Rain must stay out of the roof vent of a radio mower while its fan blows 64 m³/h out through it. The radio's 2.4 GHz aerial stands beside the vent and needs shelter from branches, with a clear path for its signal on all sides.

Take the white steel roof as z 0, x aft and y to the right, from the mower's middle. The vent is at x -28, inside a collar 89 mm across and 10 high. The aerial is at x 24, y 26, 12 mm thick and 28 high. Low rain lips, 90 mm long and 10 high, stand across the air's way at x -104 and x 48. The roof is flat from x -252 to 289 and out to y ±151. Keep below z 60.

300 a year, no mould. It lives in sun and rain.

Steel would screen the aerial, so the hood is plastic: ASA, which stands sunlight. Without a mould, it is cut flat on a router from 2 mm sheet and bent hot along four straight lines. A laser would melt the edges and drive hydrogen cyanide out of the ASA.

It is a tunnel, open in front and behind, 203 mm long and 36 high. The ceiling lies at 34 mm, 6 above the aerial. The sides lean in, from 140 mm wide at the roof to 96 on top, so branches slide off. The front edges slope back from x -138 at the foot to x -112 on top. These sizes run to the sharp corners; the round bends at the feet leave the hood 199 mm long and 134 wide.

Above its lip each mouth leaves about 2,600 mm². Both together pass 0.0178 m³/s at about 3.4 m/s, an easy flow for a small fan.

The feet turn inward by 18 mm and are bonded to the roof, which needs no holes. They end at y ±52, 7 mm from the lips, so water can drain between. The hood is no handle and shouldn't be lifted by.

The model, in CadQuery:

```python
"""Hood."""

import math
import cadquery as cq


def tan(degrees):
    return math.tan(math.radians(degrees))


FLANGE_TAPER = 18
HOOD_FRONT_X, HOOD_BROW_X, HOOD_REAR_X, HOOD_FOOT_Y, HOOD_TOP_Y, HOOD_H = -138, -112, 65, 70, 48, 36
HOOD_T, HOOD_FOOT = 2, 16  # the hood is plastic, to let the radio through, and is bonded on by its feet

BEND_R = 2 * HOOD_T  # outer radius; the inner radius is HOOD_T
SPREAD = HOOD_FOOT_Y - HOOD_TOP_Y
SLOPE = math.hypot(SPREAD, HOOD_H)  # height of a side wall, measured along the sheet
TOP_ANGLE = math.degrees(math.atan2(HOOD_H, SPREAD))
FOOT_ANGLE = 180 - TOP_ANGLE

# distance from each sharp corner to where its bend begins
top_inset = BEND_R * tan(TOP_ANGLE / 2)
foot_inset = BEND_R * tan(FOOT_ANGLE / 2)
top_y = HOOD_TOP_Y - top_inset
foot_y = HOOD_FOOT_Y - foot_inset


def bend(y, z, start, angle, x0, x1):
    """A bend of the sheet about an axis along x through (y, z)."""
    def at(radius, degrees):
        a = math.radians(degrees)
        return y + radius * math.cos(a), z + radius * math.sin(a)

    middle, end = start + angle / 2, start + angle
    inner = BEND_R - HOOD_T
    return (
        cq.Workplane("YZ", origin=(x0, 0, 0))
        .moveTo(*at(BEND_R, start))
        .threePointArc(at(BEND_R, middle), at(BEND_R, end))
        .lineTo(*at(inner, end))
        .threePointArc(at(inner, middle), at(inner, start))
        .close()
        .extrude(x1 - x0)
    )


def wall_front(down):
    """The x of a side wall's front edge, at a distance down the slope."""
    return HOOD_BROW_X + (HOOD_FRONT_X - HOOD_BROW_X) * down / SLOPE


top = (
    cq.Workplane("XY", origin=(HOOD_BROW_X, -top_y, HOOD_H - HOOD_T))
    .box(HOOD_REAR_X - HOOD_BROW_X, 2 * top_y, HOOD_T, centered=False)
)

# left side wall, drawn on its outer face
wall_end = SLOPE - foot_inset
left = (
    cq.Workplane(cq.Plane(origin=(0, -HOOD_TOP_Y, HOOD_H), xDir=(1, 0, 0), normal=(0, -HOOD_H, SPREAD)))
    .polyline([
        (wall_front(top_inset), -top_inset),
        (wall_front(wall_end), -wall_end),
        (HOOD_REAR_X, -wall_end),
        (HOOD_REAR_X, -top_inset),
    ])
    .close()
    .extrude(-HOOD_T)
)

# left foot, folded inward with tapered ends
foot_depth = HOOD_FOOT + HOOD_T
foot_taper = FLANGE_TAPER * foot_inset / foot_depth
foot_x0, foot_x1 = HOOD_FRONT_X + foot_taper, HOOD_REAR_X - foot_taper
foot = (
    cq.Workplane("XY")
    .polyline([
        (foot_x0, -foot_y),
        (foot_x1, -foot_y),
        (HOOD_REAR_X - FLANGE_TAPER, -HOOD_FOOT_Y + foot_depth),
        (HOOD_FRONT_X + FLANGE_TAPER, -HOOD_FOOT_Y + foot_depth),
    ])
    .close()
    .extrude(HOOD_T)
)

left = (
    left
    .union(bend(-top_y, HOOD_H - BEND_R, 90, TOP_ANGLE, HOOD_BROW_X, HOOD_REAR_X))
    .union(bend(-foot_y, BEND_R, 90 + TOP_ANGLE, FOOT_ANGLE, foot_x0, foot_x1))
    .union(foot)
)
right = left.mirror("XZ")

hood = top.union(left).union(right)

result = hood
```
